This plate closes the top of a robot's welded round base and carries the slewing ring on which the whole column turns. 100 a year.

Measured from the slew axis:
- Below: a drum, 560 mm outside with a 10 mm wall, and nine ribs outside it, 40° apart, one at 180°.
- Above: the ring's fixed part, 616 mm outside, 546 mm bore, with 18 M12 screws on a 590 mm circle, the first at 10°. It must be centred.
- From below: a gear reducer, its axis 171 mm out at 180°, with a 130 mm pilot and four M10 on a 165 mm circle. Its pinion drives the ring's moving part.
- In the middle: a cable sleeve 71.4 mm across, its flange held from below by three M5 on 86 mm.
- The base's earth screw: one M5 from below, 240 mm out at 0°, on a face left bare.
- Loads: 4.4 kN m tilting; 3,200 N m slewing torque.
- Hands must reach the cables below while the column is off.

Ring and pinion mesh only if their centres hold, so both are located by this one plate. It is laser-cut from S235 and rough-milled. The seat, the ring's spigot and the reducer's bore are ground in one holding after the base is welded, since welding would pull them out of place.

The plate is 630 mm across. Its rim is 18 mm thick, which gives the M12 threads 1.5 diameters. A spigot of 545.92 mm stands 2 mm above it and centres the ring. The ring's screws lie outside the drum and 10° from the nearest rib, so they can be tapped right through.

The pinion's push, 3,200 / 0.228 = 14 kN, passes through the 130 mm bore, not through the screws alone. Four 150 mm hand holes leave 32 mm webs between neighbours and 44 mm to the sleeve's 72 mm hole. Both edges of each hand hole have a 0.5 mm chamfer at 45°, since the sharp edges that the laser leaves can cut whoever reaches through. Five 7 mm holes hold the plate on the mill.

The part in OpenSCAD (millimetres):

```openscad
// Deck.

$fn = 96;
eps = 0.01;

PITCH_M5 = 0.8;
CLEAR_M10 = 11;
SLIP = 0.04;  // comes off a spigot or shaft that is pushed in by hand
TOOLING_D = 7;
SHOULDER = 2;  // the step that locates a slewing ring or a guide block
LEAD_IN = 0.5;
EDGE_BREAK = 0.5;  // at 45 degrees, on the large plates' cut edges that a hand meets

function circle_of(diameter, count, start = 0) =
    [for (k = [0 : count - 1]) let (a = start + 360 * k / count) diameter / 2 * [cos(a), sin(a)]];

DECK_D = 630;
DECK_T = 20;
RACE_D = 544;
OUTER_PILOT = RACE_D + 2;
DECK_SEAT = OUTER_PILOT / 2 - SLIP;
DECK_TOOLING = circle_of(400, 5);
HAND_HOLE_D = 150;
HAND_HOLES = [for (k = [1 : 4]) circle_of(310, 5, 180)[k]];  // the reducer takes the first place
OUTER_BOLTS = circle_of(590, 18, 10);
MODULE = 6;
RING_TEETH = 76;
PINION_TEETH = 19;
PINION_X = -MODULE * (RING_TEETH - PINION_TEETH) / 2;
SLEW_PILOT = 130;
SLEW_BOLTS = circle_of(165, 4, 45);
SLEEVE_D = 72;
SLEEVE_BOLTS = circle_of(86, 3);
EARTH = [240, 0];

module at(points) {
    for (p = points) translate(p) children();
}

// The plate with its raised seat, turned in one piece.
module blank() {
    r = DECK_D / 2;
    step = DECK_T - SHOULDER;
    rotate_extrude($fn = 360)
        polygon([
            [0, 0],
            [r - EDGE_BREAK, 0],
            [r, EDGE_BREAK],
            [r, step - EDGE_BREAK],
            [r - EDGE_BREAK, step],
            [DECK_SEAT, step],
            [DECK_SEAT, DECK_T],
            [0, DECK_T]
        ]);
}

// A through bore with a lead-in at its lower mouth, and at the upper one if asked.
module bore(d, both = false) {
    mouth = d / 2 + LEAD_IN + eps;
    rotate_extrude($fn = 192)
        polygon([
            [0, -eps],
            [mouth, -eps],
            [d / 2, LEAD_IN],
            [d / 2, DECK_T - LEAD_IN],
            [both ? mouth : d / 2, DECK_T + eps],
            [0, DECK_T + eps]
        ]);
}

// A blind thread from the underside, with its tapping drill running on.
module tap_blind(m, pitch, depth) {
    translate([0, 0, -eps]) {
        cylinder(d = m, h = depth + eps);
        cylinder(d = m - pitch, h = depth + 3 * pitch + eps);
    }
}

difference() {
    blank();

    translate([0, 0, -eps])
        linear_extrude(height = DECK_T + 2 * eps) {
            at(DECK_TOOLING) circle(d = TOOLING_D);
            circle(d = SLEEVE_D);
            at(OUTER_BOLTS) circle(d = 12);
            translate([PINION_X, 0]) at(SLEW_BOLTS) circle(d = CLEAR_M10);
        }

    translate([PINION_X, 0, 0]) bore(SLEW_PILOT);
    at(HAND_HOLES) bore(HAND_HOLE_D, both = true);  // no sharp edge where a hand reaches through
    at(concat(SLEEVE_BOLTS, [EARTH])) tap_blind(5, PITCH_M5, 12);
}
```
